Millimetres: x from centre, y back from the face, z up from the underside.
- Carries all parts of a rack power strip. Passes 450 between posts, height under 88.9. Contents reach y 110. 4,000 a year.
- Brackets: M4, on face ends or end walls.
- Sixteen outlets, 32.2×24.6, lower corners bevelled 7.3, upper ones rounded 6: x −166.5 to 82 by 35.5, z 25/60.5. Push 100 N, pull 50 N. Each has a 3 mm lamp 6.5 left, 16 below.
- Cord bush, 25.4 with 23 flats: (−199.5,41). Pull 156 N.
- Breaker noses 18×10: x 183.5, z 55/74.1; M3 at x 152.6/205.
- Display 23.6×18.6 (127.5,24); button 11.6 (148.5,25); jacks 13.7×16 (167,31.3), 16.5×13.2 (166.5,12.2); lamps (119.5/135.5,37.2); reset (109.5,9.5); board fixings (109,35), (149,9), (182,35), (207,9).
- Floor, x,y: standoffs −147.5/−41/101,39/71 and 138/206,35/104; M4 studs (−204,52), (−197,86), (−203,101), (19/101,103), (−150/−40,103).
- A 1.5 cover closes top and back.

The outlets decide the sheet. At a 35.5 mm pitch their 32.5 mm openings leave webs 3 mm wide. If two webs, clamped over 25 mm, share a 100 N push, each sees 50 x 25 / 12 = 104 N·mm, or 93 MPa in 1.5 mm steel. In 1.0 mm it would be 208 MPa. The openings follow the outlets' bevels and round corners, which keeps metal at the ends of the webs.

Face, floor and ends are one galvanised sheet, punched and folded, so bracket and cord loads cross no joint. Lips 12 mm deep turn inward for the cover's screws. Small tabs close the corners where the lips meet.

Threads sit in drawn collars: 1.3 mm of collar plus the sheet gives 2.8 mm, four turns of M4 where flat sheet gives two. The cord's hole has two flats against twist. Powder coat goes outside only, so the earth studs seat on bare zinc.

The model, in FreeCAD:

```python
"""Chassis."""

import FreeCAD as App
import Part
from FreeCAD import Vector

WIDTH, DEPTH, HEIGHT = 444.5, 114, 88
SHEET, BEND_R = 1.5, 1.2  # thick for the narrow webs between the outlets
BEND = SHEET + BEND_R
CHASSIS_D, CHASSIS_H = DEPTH - SHEET, HEIGHT - SHEET
LIP, SEAM, RELIEF = 12, 0.2, 1.5  # inward lips under the cover
CORNER_SLOT = 2  # beside the tabs that close the corners
COLLAR_H = 1.3  # drawn, tapped collars
SCREW_IN = 7
LIP_X = WIDTH / 2 - SCREW_IN
TOP_SCREWS = [(x, SCREW_IN) for x in (-172, 0, 144.5)] + [(s * LIP_X, y) for s in (-1, 1) for y in (40, 99)]
BACK_SCREWS = [(x, 7.5) for x in (-120, 0, 120)] + [(s * LIP_X, z) for s in (-1, 1) for z in (24, 74)]
FACE_TAPS = [(s * LIP_X, HEIGHT / 2 + z) for s in (-1, 1) for z in (-34.9, -12.7, 12.7, 34.9)]  # M4, for 19 inch rack brackets, a loose accessory that is notched round the cord's bush
END_TAPS = [(y, z) for y in (38, 89) for z in (16, 72)]  # M4, for the brackets set back
STANDOFF_D, STUD_D = 4.2, 4  # clinch holes
PITCH, FIRST_X, ROWS = 35.5, -166.5, (25, 60.5)
COLUMNS = [FIRST_X + i * PITCH for i in range(8)]
OUTLETS = [(x, z) for z in reversed(ROWS) for x in COLUMNS]
CUTOUT_W, CUTOUT_H, CUTOUT_BEVEL, CUTOUT_R = 32.5, 25, 7.4, 6.1  # its corners key the outlet and brace the webs
LAMP_DX = -6.5
LAMP_DZ = -16
PIPE_D = 3
LAMPS = [(x + LAMP_DX, z + LAMP_DZ) for x, z in OUTLETS]
BANK_LAMPS = [(119.5, 37.2), (135.5, 37.2)]
DISPLAY, DISPLAY_W, DISPLAY_H = (127.5, 24), 23.6, 18.6
BUTTON = (148.5, 25)
BUTTON_D = 11.6
RESET, RESET_D = (109.5, 9.5), 2
NETWORK, NETWORK_W, NETWORK_H = (167, 31.3), 13.7, 16
SERIAL, SERIAL_W, SERIAL_H = (166.5, 12.2), 16.5, 13.2
PLAY = 0.8
JACKS = [(NETWORK, NETWORK_W, NETWORK_H), (SERIAL, SERIAL_W, SERIAL_H)]
WINDOWS = [(place, w + PLAY, h + PLAY) for place, w, h in [(DISPLAY, DISPLAY_W, DISPLAY_H), *JACKS]]
BREAKER_X, BREAKER_Z, BREAKER_SCREW = 178.8, (55, 74.1), 26.2
BREAKER_SCREWS, M3_CLEAR = [(BREAKER_X + s * BREAKER_SCREW, z) for s in (-1, 1) for z in BREAKER_Z], 3.4
HANDLE_X = 4.7
NOSE_W, NOSE_H = 18, 10
NOSE_WINDOWS = [((BREAKER_X + HANDLE_X, z), NOSE_W + PLAY, NOSE_H + PLAY) for z in BREAKER_Z]
BUSH = (-199.5, 41)
BUSH_HOLE = 25.4
BUSH_FLATS = 23
RELAY_HOLES = [(COLUMNS[i] + 19, y) for i in (0, 3, 7) for y in (39, 71)]
SUPPLY_HOLES = [(x, y) for x in (138, 206) for y in (35, 104)]
CONTROL_HOLES = [(109, 35), (149, 9), (182, 35), (207, 9)]
EARTH_STUDS = [(-204, 52), (-197, 86), (-203, 101)]
BLOCK = (60, 103)
BLOCK_STUD = 41
BLOCK_STUDS = [(BLOCK[0] + s * BLOCK_STUD, BLOCK[1]) for s in (-1, 1)]
TIE_STUDS = [(x, BLOCK[1]) for x in (-150, -40)]
FLOOR_STANDOFFS, STUDS = RELAY_HOLES + SUPPLY_HOLES, EARTH_STUDS + BLOCK_STUDS + TIE_STUDS
FACE_HOLES = [(LAMPS + BANK_LAMPS, PIPE_D), ([BUTTON], BUTTON_D + PLAY), ([RESET], RESET_D), (BREAKER_SCREWS, M3_CLEAR), (CONTROL_HOLES, STANDOFF_D)]
FLOOR_HOLES = [(FLOOR_STANDOFFS, STANDOFF_D), (STUDS, STUD_D)]

X, Y, Z = Vector(1, 0, 0), Vector(0, 1, 0), Vector(0, 0, 1)


def span(xs, ys, zs):
    """A square bar given by its edges."""
    return Part.makeBox(xs[1] - xs[0], ys[1] - ys[0], zs[1] - zs[0], Vector(xs[0], ys[0], zs[0]))


def edges_along(shape, axis):
    """The straight edges of a bar that run along an axis."""
    return [e for e in shape.Edges if abs(e.tangentAt(e.FirstParameter).dot(axis)) > 0.99]


def folded(xs, ys, zs, axis):
    """A sheet that is bent round all four sides of a rectangle, along an axis."""
    outside = span(xs, ys, zs)
    walls = [SHEET * (1 - abs(a)) for a in (axis.x, axis.y, axis.z)]
    inside = span(*[(low + t, high - t) for (low, high), t in zip((xs, ys, zs), walls)])
    outside = outside.makeFillet(BEND, edges_along(outside, axis))
    return outside.cut(inside.makeFillet(BEND_R, edges_along(inside, axis)))


def pair(shape):
    """A shape and its mirror image at the other end."""
    return [shape, shape.mirror(Vector(0, 0, 0), X)]


def window(place, w, h):
    """A rectangular bar through the face."""
    x, z = place
    return span((x - w / 2, x + w / 2), (0, SHEET), (z - h / 2, z + h / 2))


def flatted(place, d, flats):
    """A round bar with two flats, which keep the cord's bush from turning."""
    x, z = place
    return Part.makeCylinder(d / 2, SHEET, Vector(x, 0, z), Y).common(window(place, flats, d))


def keyed(w, h, bevel, radius):
    """The outline of a C13 coupler: round shoulders, and bevels on the earth's side."""
    bar = window((0, 0), w, h)
    bar = bar.makeChamfer(bevel, [e for e in edges_along(bar, Y) if e.CenterOfMass.z < 0])
    return bar.makeFillet(radius, [e for e in edges_along(bar, Y) if e.CenterOfMass.z > 0])


half = WIDTH / 2
inner, clear = half - BEND, BEND + RELIEF

# top lip, face, floor and rear lip
chassis = folded((-inner, inner), (0, CHASSIS_D), (0, CHASSIS_H), X)
chassis = chassis.cut(span((-inner, inner), (LIP, DEPTH), (LIP, HEIGHT)))

# the floor's lip stands between those of the ends
gap = span((half - LIP - SEAM, half), (CHASSIS_D - clear, DEPTH), (0, LIP))
chassis = chassis.cut(pair(gap))

# ends and their rear lips
end_zs = (BEND, CHASSIS_H - BEND)
ends = folded((-half, half), (0, CHASSIS_D), end_zs, Z)
ends = ends.cut(span((LIP - half, half - LIP), (LIP, DEPTH), end_zs))
chassis = chassis.fuse(ends)

# top lips of the ends
lip_ys = (LIP + SEAM, CHASSIS_D - clear)
lips = folded((-half, half), lip_ys, (0, CHASSIS_H), Y)
lips = lips.cut(span((-half, half), lip_ys, (0, CHASSIS_H - BEND)))
lips = lips.cut(span((LIP - half, half - LIP), lip_ys, (0, HEIGHT)))
chassis = chassis.fuse(lips)

# ends and floor run on to close their seam
for xs, zs in (((inner, half - SHEET - SEAM), (0, SHEET)), ((half - SHEET, half), (0, BEND))):
    chassis = chassis.fuse(pair(span(xs, (clear, CHASSIS_D - clear), zs)))

# tabs close the rear corners of the floor
tab = span((half - LIP - SEAM + CORNER_SLOT, half - SHEET - SEAM), (CHASSIS_D - clear, CHASSIS_D), (0, SHEET))
chassis = chassis.fuse(pair(tab))

# and the front corners under the cover
tab = span((half - SHEET, half), (clear, LIP + SEAM - CORNER_SLOT), (CHASSIS_H - BEND, CHASSIS_H))
chassis = chassis.fuse(pair(tab)).removeSplitter()

outlet = keyed(CUTOUT_W, CUTOUT_H, CUTOUT_BEVEL, CUTOUT_R)
chassis = chassis.cut([outlet.translated(Vector(x, 0, z)) for x, z in OUTLETS])
chassis = chassis.cut([window(place, w, h) for place, w, h in WINDOWS + NOSE_WINDOWS])
for places, d in FACE_HOLES:
    chassis = chassis.cut([Part.makeCylinder(d / 2, SHEET, Vector(x, 0, z), Y) for x, z in places])
chassis = chassis.cut(flatted(BUSH, BUSH_HOLE, BUSH_FLATS))

for places, d in FLOOR_HOLES:
    chassis = chassis.cut([Part.makeCylinder(d / 2, SHEET, Vector(x, y, 0), Z) for x, y in places])

for places, d, inward in (
    ([Vector(x, SHEET, z) for x, z in FACE_TAPS], 4, Y),
    ([Vector(SHEET - half, y, z) for y, z in END_TAPS], 4, X),
    ([Vector(half - SHEET, y, z) for y, z in END_TAPS], 4, -X),
    ([Vector(x, y, CHASSIS_H - SHEET) for x, y in TOP_SCREWS], 3, -Z),
    ([Vector(x, CHASSIS_D - SHEET, z) for x, z in BACK_SCREWS], 3, -Y),
):
    chassis = chassis.fuse([Part.makeCylinder((d + SHEET) / 2, COLLAR_H, p, inward) for p in places])
    chassis = chassis.cut([Part.makeCylinder(d / 2, 2 * SHEET, p - inward * SHEET, inward) for p in places])

result = chassis
Part.show(result)
```
